- Front cover of a passive PCIe accelerator card. It ducts 30 l/s of air from the open tail to the bracket and hangs the 1.2 kg card on that bracket.
- Datum: x from the bracket's outer face, y up from its tongue tips, z from the board's component face.
- Casing edges: y 27.91 and 126.31. Limits: z 34.8, x 272.
- Frame posts meet it at z 9. M2.5 screws from behind project 6.9 mm there, at (x, y) 25/33.5, 25/111.5, 258/33.5 and 258/120.7.
- Sprung heat sink to clear: x 30.5–225.5, y 35.5–121.5, z to 32.2; x 3.6–21.1, y 35.7–111.3, z to 29.8; and x 10.4–30.5, y 35.5–114.5, z to 11.5, cut away 4 mm to each side of the two posts there.
- Bracket: its back bears at x 1.76. Four M2.5 screws at y 32.5 and 114.5, z 6.2 and 29.8, reach x 6.9. Air window 25 (z) × 85 (y), centred on y 73.5, z 18.
- Slot latch: free room x 144 to 157.4, up to y 31.26.
- 100,000 a year.

The cover needs eight threads, a windowed end and a long open duct in one piece. At 100,000 a year that suits die-cast aluminium A380, painted with the threads masked.

The die opens along z. The roof is 2 mm thick. The side walls start at 2 mm at the seam and thicken to about 3 mm at the roof, because the outside leans 1° and the duct 3.5°. Flutes 0.45 mm deep run along the pull, so they need no slide; they leave 1.55 mm at the seam. One slide forms the end panel with its window.

Three of the 5 mm screw bosses merge into the walls as ribs. The one at y 111.5 stands 8 to 10 mm clear of its wall, so a web, 1.2 mm at its thinnest, ties it back. Threads are 8 mm deep for 6.9 mm of screw. Collars behind the end panel give the bracket screws 5.1 mm of thread, about two diameters.

A notch 3.4 mm high clears the latch. The roof stays 0.5 mm above the fins.

The part in FreeCAD (millimetres):

```python
"""Shroud."""

import FreeCAD as App
import Part
from FreeCAD import Vector
from math import copysign, degrees, radians, sin, tan

END = App.Placement(Vector(0, 0, 0), App.Rotation(Vector(0, 1, 0), 90))  # the bracket's plane
CARD_H = 111.15
EDGE_Y = 15.16
TAB_H = 12.75
X0, X1, Y0, Y1 = 1.2, 268.6, EDGE_Y + TAB_H, EDGE_Y + CARD_H
SEAM_Z = 9
FACE_Z = 34.7
BRACKET_T = 0.86
WINDOW_U, WINDOW_Y, WINDOW_W, WINDOW_H = -18, 73.5, 25, 85
END_PITCH_U = 23.6
END_PITCH_Y = 82
FIELD_R, FIELD_DEPTH = 2.5, 0.9  # the bracket's sunk field, which keeps its screws' heads flush
FIELD_H = END_PITCH_Y + 2 * FIELD_R
PANEL_X = BRACKET_T + FIELD_DEPTH
END_SCREWS = [(WINDOW_U + i * END_PITCH_U / 2, WINDOW_Y + j * END_PITCH_Y / 2) for i in (-1, 1) for j in (-1, 1)]
THREAD = 2.5
TAP_DRILL = 2.05
TAP_DEPTH = 8
DRILL_DEPTH = 9.5
SHROUD_SCREWS = [(25, 33.5), (25, 111.5), (258, 33.5), (258, 120.7)]
SHROUD_WALL, SHROUD_BOSS_D, CAST_R = 2, 5, 0.8
SHROUD_DRAFT, CORE_DRAFT, DUCT_DRAFT = 1, 2, 3.5  # the walls lean to leave the die
FLUTES, FLUTE_PITCH, FLUTE_R, FLUTE_DEPTH = 123, 2.17, 0.8, 0.45
NOTCH_X, NOTCH_W, NOTCH_TOP_W, NOTCH_H = 151, 19.4, 14.6, 3.4
RECESS_Z0, RECESS_Z1, RECESS_Y, RECESS_X = 11, 33.3, 123.8, 2.8
SILL_Z, SILL_X, COLLAR_X, COLLAR_R, LEDGE_X, LEDGE_Y, LEDGE_WALL = 3.4, 3.2, 7, 2.5, 8.2, 34.4, 1.5
FIELD_CLEAR_Y = WINDOW_Y + FIELD_H / 2 + FIELD_DEPTH + 0.5


def rounded(corners, z=0):
    """The edges of a closed outline from its corners (x, y, radius)."""
    bends = []
    for i, (x, y, r) in enumerate(corners):
        corner = Vector(x, y, z)
        if not r:
            bends.append([corner])
            continue
        back = (Vector(*corners[i - 1][:2], z) - corner).normalize()
        ahead = (Vector(*corners[(i + 1) % len(corners)][:2], z) - corner).normalize()
        half = back.getAngle(ahead) / 2
        start, end = corner + back * (r / tan(half)), corner + ahead * (r / tan(half))
        mid = corner + (back + ahead).normalize() * (r / sin(half) - r)
        bends.append([start, mid, end])
    edges = []
    for bend, following in zip(bends, bends[1:] + bends[:1]):
        if len(bend) == 3:
            edges.append(Part.Arc(*bend).toShape())
        edges.append(Part.LineSegment(bend[-1], following[0]).toShape())
    return edges


def box(x0, y0, x1, y1, r):
    return [(x0, y0, r), (x1, y0, r), (x1, y1, r), (x0, y1, r)]


def drafted(corners, z0, z1, draft, placement=None):
    """A prism that has these corners (counterclockwise) at z0 and narrows toward z1 (a negative draft widens it)."""
    inset = abs(z1 - z0) * tan(radians(draft))
    ends = []
    for i, (x, y, r) in enumerate(corners):
        xa, ya, _ = corners[i - 1]
        xb, yb, _ = corners[(i + 1) % len(corners)]
        a, b = Vector(x - xa, y - ya, 0).normalize(), Vector(xb - x, yb - y, 0).normalize()
        k = inset / (1 + a.dot(b))
        turn = copysign(1, a.x * b.y - a.y * b.x)
        # inner and outer corners keep their centres, so their radii change in opposite ways
        ends.append((x - k * (a.y + b.y), y + k * (a.x + b.x), r - inset * turn if r else 0))
    near, far = rounded(corners, z0), rounded(ends, z1)
    faces = [Part.Face(Part.Wire(near)), Part.Face(Part.Wire(far))]
    for e, f in zip(near, far):
        e0, e1 = e.Vertexes[0].Point, e.Vertexes[-1].Point
        f0, f1 = f.Vertexes[0].Point, f.Vertexes[-1].Point
        if isinstance(e.Curve, Part.Circle):  # a rounded corner leans as a cone
            angle = degrees(e.LastParameter - e.FirstParameter)
            faces.append(Part.LineSegment(e0, f0).toShape().revolve(e.Curve.Center, e.Curve.Axis, angle))
        else:
            faces.append(Part.Face(Part.makePolygon([e0, e1, f1, f0, e0])))
    skin = Part.Compound(faces)
    skin.sewShape()
    shell = skin.Shells[0]
    if shell.Volume < 0:  # the faces must look outward, or a fillet turns the solid inside out
        shell.reverse()
    solid = Part.Solid(shell)
    if placement:
        solid.Placement = placement
    return solid


def boss(d, height, draft):
    """A drafted boss that rises from z = 0 to an end d across, with a fillet at its foot."""
    foot = d / 2 + height * tan(radians(draft))
    profile = [(0, -0.2, 0), (foot + 0.8, -0.2, 0), (foot + 0.8, 0, 0), (foot, 0, CAST_R), (d / 2, height, 0), (0, height, 0)]
    turned = Part.Face(Part.Wire(rounded(profile))).revolve(Vector(0, 0, 0), Vector(0, 1, 0), 360)
    return turned.rotated(Vector(0, 0, 0), Vector(1, 0, 0), 90)


def window(lobe_r):
    """The air window's corners in the bracket's plane, with a lobe round each screw."""
    u, y = END_PITCH_U / 2 - lobe_r, END_PITCH_Y / 2 - lobe_r
    quarter = [(WINDOW_W / 2, y, 0.6), (u, y, lobe_r), (u, WINDOW_H / 2, 0.6)]
    return [(WINDOW_U + i * a, WINDOW_Y + j * b, r) for i, j in ((1, 1), (-1, 1), (-1, -1), (1, -1)) for a, b, r in quarter[::i * j]]


def notch(inset):
    """The notch in the shroud's lower wall: the room that PCIe CEM keeps free for the slot's latch."""
    w, top = NOTCH_W / 2 + inset / 2, NOTCH_TOP_W / 2 + inset / 2
    y, r = Y0 + inset, 1 + inset * 0.75
    return [(NOTCH_X - w, y, r), (NOTCH_X - top, y + NOTCH_H, 0.6 + inset / 2), (NOTCH_X + top, y + NOTCH_H, 0.6 + inset / 2), (NOTCH_X + w, y, r)]


def shroud_duct():
    """The room inside the shroud, open at the tail; three screw bosses stand in it as ribs on the walls."""
    low, high, r = Y0 + SHROUD_WALL, Y1 - SHROUD_WALL, SHROUD_BOSS_D / 2
    rib = lambda x, y, wall, way: [(x - way * r, wall, 2.5), (x - way * r, y + way * r, r - 0.1), (x + way * r, y + way * r, r - 0.1), (x + way * r, wall, 2.5)]
    a, _, c, d = SHROUD_SCREWS
    behind, collar = RECESS_X + LEDGE_WALL, WINDOW_Y + END_PITCH_Y / 2  # the end wall steps in behind the recess
    top = FACE_Z - SHROUD_WALL
    duct = drafted([(SILL_X, low, 3), *rib(*a, low, 1), *notch(SHROUD_WALL), *rib(*c, low, 1), (X1 + 5, low, 0), (X1 + 5, high, 0),
                    *rib(*d, high, -1), (behind, high, 3), (behind, collar + COLLAR_R, 5), (SILL_X, collar - COLLAR_R, 5)], SEAM_Z, top, DUCT_DRAFT)
    edges = [e for e in duct.Edges if e.BoundBox.ZMin > top - 0.01 and e.CenterOfMass.x < X1 + 3]
    return duct.makeFillet(CAST_R, edges)


def shroud_window():
    return drafted(window(COLLAR_R), PANEL_X, LEDGE_X, CORE_DRAFT, END)


def shroud_recess():
    """The end panel is sunk for the bracket's field, and deeper in the recess behind the flange."""
    panel = drafted(box(-RECESS_Z1 + 0.2, Y0 - 2, -1, FIELD_CLEAR_Y, 0), PANEL_X, 0, -5, END)
    return panel.fuse(drafted(box(-RECESS_Z1, FIELD_CLEAR_Y - 1, -RECESS_Z0, RECESS_Y, 1), RECESS_X, 0, -3, END))


machined = True

height = FACE_Z - SEAM_Z
shroud = drafted([(X0 - 1, Y0, 0), *notch(0), (X1, Y0, 0), (X1, Y1, 0), (X0 - 1, Y1, 0)], SEAM_Z, FACE_Z, SHROUD_DRAFT)
shroud = shroud.cut(shroud_duct())
x, y = SHROUD_SCREWS[1]  # this boss stands clear of the walls, tied to the upper one by a web
# turned over about the diagonal, the boss has its seam inside the web
shroud = shroud.fuse(
    boss(SHROUD_BOSS_D, height - SHROUD_WALL, CORE_DRAFT)
    .rotated(Vector(0, 0, 0), Vector(1, 1, 0), 180)
    .translated(Vector(x, y, FACE_Z - SHROUD_WALL))
)
shroud = shroud.fuse(drafted(box(x - 0.6, y, x + 0.6, Y1 - SHROUD_WALL + 0.1, 0), SEAM_Z + 2, FACE_Z - 1, -CORE_DRAFT))
# end frame: a sill, and two collars that take the bracket's screws; the lower one runs on as a ledge with a wall behind it
low, high = WINDOW_Y - END_PITCH_Y / 2, WINDOW_Y + END_PITCH_Y / 2
shroud = shroud.fuse(drafted(box(PANEL_X, low, SILL_X - 0.3, high, 0), SILL_Z, SEAM_Z + 1, -CORE_DRAFT))
for x1, y0, y1 in ((COLLAR_X, low, low + COLLAR_R + 0.3), (LEDGE_X + LEDGE_WALL, low - COLLAR_R, LEDGE_Y), (COLLAR_X, high - COLLAR_R - 0.3, high + COLLAR_R + 0.5)):
    shroud = shroud.fuse(drafted([(PANEL_X, y0, 0), (x1, y0, 1), (x1, y1, 1), (PANEL_X, y1, 0)], SILL_Z, FACE_Z - 1, -CORE_DRAFT))
shroud = shroud.cut(Part.makeBox(5, 400, 400, Vector(X0 - 5, -200, -200)))
shroud = shroud.cut(shroud_recess()).cut(shroud_window())

xs = [(X0 + X1) / 2 + (k - (FLUTES - 1) / 2) * FLUTE_PITCH for k in range(FLUTES)]
out = FLUTE_R - FLUTE_DEPTH
feet = [Vector(x, Y1 + out, SEAM_Z) for x in xs] + [Vector(x, Y0 - out, SEAM_Z) for x in xs if abs(x - NOTCH_X) > NOTCH_W / 2 + 1]
flute = Part.makeCone(FLUTE_R, FLUTE_R + height * tan(radians(SHROUD_DRAFT)), height)
# neighbouring cones overlap outside the wall, so every other one is cut at a time
for row in (feet[::2], feet[1::2]):
    shroud = shroud.cut([flute.translated(foot) for foot in row])

if machined:
    for d, depth in ((THREAD, TAP_DEPTH), (TAP_DRILL, DRILL_DEPTH)):
        shroud = shroud.cut([Part.makeCylinder(d / 2, depth, Vector(x, y, SEAM_Z)) for x, y in SHROUD_SCREWS])
    shroud = shroud.cut([
        Part.makeCylinder(THREAD / 2, LEDGE_X + LEDGE_WALL, Vector(PANEL_X, y, -u), Vector(1, 0, 0))
        for u, y in END_SCREWS
    ])

result = shroud.removeSplitter()
Part.show(result)
```
